- A small part that holds an encoder lead's rubber bush and strain relief in the side of a plastic cap.
- Datum: the lead's axis, where it crosses the cap's flat pad.
- Pad: 14 mm wide, reaching 13.5 mm to the rear and 18.7 mm to the front.
- Pilot holes for 2.2 mm tapping screws, with 4.2 mm heads, lie 10 mm to the front and rear.
- Bush: neck 9.2 mm, in a groove 2.2 mm wide between 10.6 mm flanges. The neck must be squeezed to seal on the 6 mm lead.
- The inner flange is 1.5 mm thick in a recess 1.2 mm deep, and has to be pressed down.
- A 50 N pull on the lead arrives through that flange.
- Splash, oil mist, about 80 °C.
- 10,000 a year.

The bush settles the thickness: its groove is 2.2 mm wide, so the plate is 2.2 mm thick and the rubber snaps in without play.

The middle hole is 8.6 mm for a 9.2 mm neck. That takes 0.3 mm from a rubber wall of 1.6 mm, about a fifth, and seals on the lead.

Screwed flat on the pad, the plate also presses the inner flange from 1.5 to 1.2 mm. A 50 N pull puts about 25 N on each screw. Both sit in line with the lead, 10 mm away, in 2.4 mm holes.

The outline is 27 x 14 mm with 2 mm corners: as wide as the pad, and long enough to leave 2.3 mm outside the screw holes.

It is injection moulded in glass-filled PBT of grade V0, parted at the face that lies on the pad. The sides have 1° of draft, and the outer edge is rounded by 0.6 mm.

The model, in CadQuery:

```python
"""Lead cover."""

import cadquery as cq

CAP_WALL = 2.2
MOULD_DRAFT = 1
MOULD_R = 0.6  # rounds the outer edge
COVER_L = 27
COVER_W = 14
COVER_R = 2
COVER_SCREW = 10
COVER_HOLE = 2.4
BUSH_HOLE = 8.6
COVER_SCREWS = [(-COVER_SCREW, 0), (COVER_SCREW, 0)]

outline = cq.Sketch().rect(COVER_L, COVER_W).vertices().fillet(COVER_R).reset()

cover = (
    cq.Workplane("XY")
    .placeSketch(outline)
    .extrude(CAP_WALL, taper=MOULD_DRAFT)
    .faces(">Z")
    .edges()
    .fillet(MOULD_R)
    .faces(">Z")
    .workplane(origin=(0, 0, CAP_WALL))
    .hole(BUSH_HOLE)
    .pushPoints(COVER_SCREWS)
    .hole(COVER_HOLE)
)

result = cover
```
